- Stands in front of the shin in a walking exoskeleton and passes the leg's push to the frame.
- Behind it: a 10 mm foam pad, glued in, then the wearer's shin.
- Ahead of it: an arm with a flat end, 22 mm high and 40 wide. Four M3 threads lie 9 mm to each side of the shell's middle and 6.5 mm above and below it.
- Two straps, 34 mm wide, run round its outside, centred 39 mm above and below the middle.
- Push: up to 610 N forward, spread over the pad.
- No screw may be felt through the foam.
- Wiped with disinfectant; no money for press tools.
- 200 a year.

A trough holds the shin sideways as well as from the front, and can be bent from one flat blank. I take 5052-H32 sheet, 2.5 mm, which bends readily, then anodise it.

The middle is flat for 28 mm, so it seats on the arm and its screw heads lie on flat metal. From there each side turns 70° at 29.5 mm inside radius and ends in a 16 mm wing. The height of 118 mm carries both straps, whose outer edges lie 112 mm apart. Corners are rounded to 12 mm.

The M3 screws are countersunk flush from inside, under the foam. A slot of 28 × 3 mm stands in each bend, between the straps. Half the push, even if it all came at a wing's edge, 34 mm beyond the flat, gives a mean of 305 × 34 / 123 = 84 MPa where the flat ends, against a yield of about 190.

The model, in CadQuery:

```python
"""Shin shell. X rearward, Y across the shin, Z up; the middle of its front face lies at X -68, Y 88, Z 0."""

import math
import cadquery as cq

SHIN_FRONT = -68
SHIN_MID = 88
SHELL_SCREWS = [(SHIN_MID + y, z) for y in (-9, 9) for z in (-6.5, 6.5)]  # countersunk flush inside the shin shell
CLEAR = {3: 3.4, 4: 4.5, 5: 5.5, 6: 6.6}


def sin(degrees):
    return math.sin(math.radians(degrees))


def cos(degrees):
    return math.cos(math.radians(degrees))


SIDES = (-1, 1)
UP = (0, 0, 1)

SHELL_T = 2.5
SHELL_R = 29.5
SHELL_FLAT = 28
SHELL_TURN = 70
WING = 16

BEND_X = SHIN_FRONT + SHELL_T + SHELL_R
OUTSIDE = SHELL_R + SHELL_T


def spot(s, r, angle, wing=0):
    """A point of the section on side s, at radius r and angle round the bend, then wing along the tangent."""
    x = BEND_X - r * cos(angle) + wing * sin(angle)
    y = SHELL_FLAT / 2 + r * sin(angle) + wing * cos(angle)
    return x, SHIN_MID + s * y


part = (
    cq.Workplane("XY")
    .moveTo(*spot(-1, OUTSIDE, SHELL_TURN, WING))
    .lineTo(*spot(-1, OUTSIDE, SHELL_TURN))
    .threePointArc(spot(-1, OUTSIDE, SHELL_TURN / 2), spot(-1, OUTSIDE, 0))
    .lineTo(*spot(1, OUTSIDE, 0))
    .threePointArc(spot(1, OUTSIDE, SHELL_TURN / 2), spot(1, OUTSIDE, SHELL_TURN))
    .lineTo(*spot(1, OUTSIDE, SHELL_TURN, WING))
    .lineTo(*spot(1, SHELL_R, SHELL_TURN, WING))
    .lineTo(*spot(1, SHELL_R, SHELL_TURN))
    .threePointArc(spot(1, SHELL_R, SHELL_TURN / 2), spot(1, SHELL_R, 0))
    .lineTo(*spot(-1, SHELL_R, 0))
    .threePointArc(spot(-1, SHELL_R, SHELL_TURN / 2), spot(-1, SHELL_R, SHELL_TURN))
    .lineTo(*spot(-1, SHELL_R, SHELL_TURN, WING))
    .close()
    .extrude(118 / 2, both=True)
)

# the edges through the thickness at the ends of the wings
part = part.edges().filter(lambda e: e.Length() < SHELL_T + 0.01).fillet(12)

for s in SIDES:  # slots between the straps
    plane = cq.Plane(
        origin=(BEND_X, SHIN_MID + s * SHELL_FLAT / 2, 0),
        xDir=UP,
        normal=(-cos(30), s * sin(30), 0),
    )
    part = part.cut(cq.Workplane(plane).slot2D(28, 3).extrude(2 * SHELL_R))

part = (
    part.copyWorkplane(cq.Workplane("YZ", origin=(SHIN_FRONT + SHELL_T, 0, 0)))
    .pushPoints(SHELL_SCREWS)
    .cskHole(CLEAR[3], 2 * 1.12 * 3, 90)
)

result = part
```
